- Brings 22 A from an M4 ring lug to the blades of a rotary DC switch.
- Datum: rotor axis, x across, y to the front, z from the contact's middle plane.
- Two sprung blades close on it from the side at x = 0 and reach y = 18.2. No fixed metal may come nearer than 14 mm to the axis.
- The plastic deck guides it in a 5.3 mm slot at x = 0 and a 9.3 mm slot at x = -17, through the front wall at y = 29.
- A 3 mm plastic peg at x = -17, y = 25.5 is there to hold it.
- Lug seat: facing forward at y = 34, screw centre at x = -17, z = 7.5. The screw must go in from the front with no loose nut.
- Alternate decks have the terminal on the other side, with the lug's screw at x = 17, z = -7.5; one part should serve both.
- Six a switch, 600,000 a year.

Current and volume settle the basics: copper strip, cut and bent on a multi-slide, then silver plated. At 1.6 mm thick and 5 mm wide, the tongue has 8 mm² and carries 22 A at 2.75 A/mm².

The tongue ends at y = 14.5, so the blades overlap it by 3.7 mm. A 5 mm crossbar takes the current sideways to a 9 mm arm, which leaves through the front wall and turns up to make the lug's seat at y = 34.

A plain 1.6 mm strip would give an M4 screw little more than two threads. I draw a collar 5 mm across and 1.2 mm high on the back of the seat, to make that four and do away with a nut. One 5.6 mm across and 1.6 mm high can't be formed: round a 3.7 mm hole for a rolled thread, seat and collar would need 44 mm³ of copper, and a 5.6 mm disc of the strip holds only 39. The smaller collar and its seat take 25 mm³ of the 31 in a 5 mm disc, and leave the rest for the pierced pilot hole.

A 3.2 mm hole drops over the deck's peg, whose end is then staked. The tongue and arm lie flat about the middle plane, so the same piece turned over puts its terminal on the other side.

The model, in CadQuery:

```python
"""Fixed contact. About the middle of its tongue. Turned over, it serves the upper deck."""

import cadquery as cq

COLLAR_D, COLLAR_H = 5, 1.2  # of a tapped collar: the strip under it has copper for no more than this
DECK = (50, 54, 4)
DECK_Y = 2
CONTACT_T, CONTACT_R, TONGUE_W, TONGUE_Y, CROSSBAR_Y = 1.6, 1.3, 5, 14.5, 23.9
CONTACT_X, CONTACT_W, CONTACT_FACE_Y, CONTACT_H, CONTACT_SCREW_Z = 17, 9, 34, 12, 7.5  # a terminal; heights from the middle of its tongue
PEG_Y = 25.5
PEG_D = 3
PEG_PLAY = 0.2
DECK_FRONT = DECK_Y + DECK[1] / 2


def tapped_collar(strip, face, thickness):
    """Draws a collar up from a strip's face at the given workplane, and taps it M4."""
    collar = face.circle(COLLAR_D / 2).extrude(COLLAR_H)
    tap = face.circle(4 / 2).extrude(thickness, both=True)
    return strip.union(collar).cut(tap)


def bent_strip(points, thickness, radius, plane):
    """The edge view of a strip bent along its middle line; radius is the inner one."""
    (start, level), (corner, _), (_, end) = points
    t = thickness / 2
    outer = radius + thickness
    return (
        plane.moveTo(start, level - t)
        .lineTo(corner + t - outer, level - t)
        .tangentArcPoint((outer, outer))
        .lineTo(corner + t, end)
        .lineTo(corner - t, end)
        .lineTo(corner - t, level + t + radius)
        .tangentArcPoint((-radius, -radius))
        .lineTo(start, level + t)
        .close()
    )


def contact_plan(side, front):
    """A fixed contact from above: its tongue, a crossbar to that side, and an arm up to y = front."""
    tongue = side * TONGUE_W / 2
    inner, outer = side * (CONTACT_X - CONTACT_W / 2), side * (CONTACT_X + CONTACT_W / 2)
    back, ahead = CROSSBAR_Y - TONGUE_W / 2, CROSSBAR_Y + TONGUE_W / 2
    return (
        cq.Workplane("XY")
        .polyline([
            (tongue, TONGUE_Y), (-tongue, TONGUE_Y), (-tongue, ahead), (inner, ahead),
            (inner, front), (outer, front), (outer, back), (tongue, back),
        ])
        .close()
    )


CONTACT_LINE = [(DECK_FRONT, 0)] + [(CONTACT_FACE_Y - CONTACT_T / 2, z) for z in (0, CONTACT_H)]

strip = (
    contact_plan(-1, DECK_FRONT + 1)
    .extrude(CONTACT_T / 2, both=True)
    .edges("|Z")
    .filter(lambda e: e.Center().y < DECK_FRONT)
    .fillet(CONTACT_T / 2)
)
terminal = bent_strip(
    CONTACT_LINE, CONTACT_T, CONTACT_R, cq.Workplane("YZ", origin=(-CONTACT_X, 0, 0))
).extrude(CONTACT_W / 2, both=True)
peg_hole = (
    cq.Workplane("XY")
    .center(-CONTACT_X, PEG_Y)
    .circle((PEG_D + PEG_PLAY) / 2)
    .extrude(CONTACT_T, both=True)
)
strip = strip.union(terminal).cut(peg_hole)
strip = tapped_collar(
    strip,
    cq.Workplane("XZ", origin=(-CONTACT_X, CONTACT_FACE_Y - CONTACT_T, CONTACT_SCREW_Z)),
    CONTACT_T,
)

result = strip
```
